- Infill for the long walls of a dog crate, so that the dog cannot get out or catch a leg.
- Datum: the axis of the wall's bottom wire. The top wire is 441.5 mm up; both are 4 mm thick.
- Three horizontal rails, 3.5 mm thick, cross at 108.8, 217.6 and 326.3 mm. Their outer faces are flush with those of the 4 mm wires.
- Uprights stand at 30.5 mm pitch. Hinge sleeves 27.5 mm wide must fit between two of them.
- Another panel's 4 mm wire lies parallel to the bottom wire, 8.5 mm below it.
- Load: 10 N outward at the middle of any span.
- Urine, washing, paws and hands.
- 23 in each crate, 1,150,000 a year.

At more than a million a year this should be the simplest piece possible: a straight length of steel wire, cut from coil and resistance welded across the outside of frame and rails. The flush faces let it touch all five without a bend.

The diameter lies between two limits. The longest span is 115 mm, so 10 N gives 10 x 115 / 4 = 288 N·mm, or 275 MPa in 2.2 mm wire against a yield of 355. At 2.0 mm it would be 366 MPa. Above 3 mm, the 27.5 mm sleeves would no longer fit between two uprights; 2.2 mm leaves 28.3 mm.

The length is 444.5 mm, which is 1.5 mm past each frame wire's axis. The weld is fully covered, and the end stays 0.5 mm inside the frame's outer edge, clear of the next panel and of paws. Both ends are chamfered 0.3 mm.

Bare steel would rust from urine and washing, so the whole wall is zinc plated after welding, which also covers the cut ends and the welds.

The part in CadQuery (millimetres):

```python
"""Wall upright."""

import cadquery as cq

FILL = 2.2
TIP, CHAMFER = 1.5, 0.3  # a wire runs this far past its last weld, and its end is chamfered
SLEEVE_SPAN = 8.5  # from wire to wire: room for two layers of infill when folded
WALL_X = 225
ROOF_X = WALL_X - SLEEVE_SPAN
WALL_H = WALL_X + ROOF_X

height = WALL_H
d = FILL

result = (
    cq.Workplane("XY", origin=(0, 0, -TIP))
    .circle(d / 2)
    .extrude(height + 2 * TIP)
    .edges("%CIRCLE")
    .chamfer(CHAMFER)
)
```
